- Closes the underside of a motor pod on a drone's arm, and keeps spray off the speed controller inside. Water that gets in from above must get out.
- Datum: motor axis in the plane of the pod's rim; x points outward along the arm, z up into the pod.
- Rim: octagonal, 118 mm across flats on the outer side. From (−24, ±59) it narrows to a throat 36 mm wide at x = −47.
- Catches in the pod: four lips, 2.5 mm wide, at 45° to x, their inner edge at radius 44, their ledge 8 mm above the rim. Behind each lip is a space 0.95 mm deep.
- The controller hangs 2.7 mm above the rim, over x = −22 to 34 and y = ±14.
- Loads: its own weight, propeller wash and vibration.
- Service staff remove it often. 120 a year.

Little force acts here, but the part needs four springy catches and an odd outline. Nylon powder printing gives both without a mould, and PA12 stands the repeated bending.

The cap is a flat floor 1.5 mm thick, set in 1 mm from the pod's edge, with its rim bevelled at 30°. It has to be flat inside, since the controller is only 2.7 mm away. The hooks stand on the diagonals, clear of it.

Each hook is 8 mm wide and 1.2 mm thick. Its barb must bend back 0.65 mm to pass the lip. Over the 8.1 mm length that strains the root by 1.5 x 1.2 x 0.65 / 8.1² = 1.8%, which PA12 bears many times. The barb's ledge is square, to hold against vibration; a trial must show that a blade in the notch at one edge, 0.6 mm deep, still prises the cap off. Four 4 mm holes spread over the floor drain it.

The part in CadQuery (millimetres):

```python
"""Upper pod cap. The floor of an upper pod, with its drains.
The origin is the brief's datum, but turned over about x: here z points down, out of the pod, and the hooks reach up into it toward -z."""

import math
import cadquery as cq

POD_RIM_R = 59
POD_THROAT = (-47, 18)
CAP_INSET = 1
CAP_WALL = 1.5
CAP_HOOKS, CAP_GRIP, PRISE_NOTCH, CAP_DRAINS = (45, 135, 225, 315), 8, (8, 6, 0.6), [(40, 0), (0, 50), (-36, 0), (0, -50)]
CATCH_R = 44
UPPER_CAP_HOOK = (8, 1.2)
HOOK_BARB = 0.8
HOOK_PLAY = 0.15


def octagon_side(r):
    half = r * math.tan(math.radians(22.5))
    return [(r, half), (half, r), (-half, r)]


POD_SIDE = [*octagon_side(POD_RIM_R), POD_THROAT]
POD_OUTLINE = [*POD_SIDE, *[(x, -y) for x, y in reversed(POD_SIDE)]]


def snap_hook(size, reach, root, grip):
    """A hook that hangs from z = root, passes an edge at x = reach and catches behind it at z = -grip, on a square ledge."""
    (width, thickness), front, ledge = size, reach - HOOK_PLAY, -grip - 0.1
    back, barb = front - thickness, [(front + HOOK_BARB, ledge - 0.6), (front + HOOK_BARB, ledge), (front, ledge)]
    return (
        cq.Workplane("XZ")
        .polyline([(back, root), (back, -grip - 3.2), (front - 0.2, -grip - 3.2), *barb, (front, root)])
        .close()
        .extrude(width / 2, both=True)
    )


def cap_catches(cap, size, root):
    """Four hooks, and a notch to prise the cap off"""
    hook = snap_hook(size, CATCH_R, root, CAP_GRIP)
    for angle in CAP_HOOKS:
        cap = cap.union(hook.rotate((0, 0, 0), (0, 0, 1), angle))
    notch = cq.Workplane("XY").box(*PRISE_NOTCH, centered=(True, True, False))
    return cap.cut(notch.translate((0, POD_RIM_R - CAP_INSET, 0)))


cap = (
    cq.Workplane("XY")
    .polyline(POD_OUTLINE)
    .close()
    .offset2D(-CAP_INSET, "intersection")
    .extrude(CAP_WALL, taper=30)
)
drains = cq.Workplane("XY").pushPoints(CAP_DRAINS).circle(4 / 2).extrude(CAP_WALL)
cap = cap.cut(drains)

result = cap_catches(cap, UPPER_CAP_HOOK, 0)
```
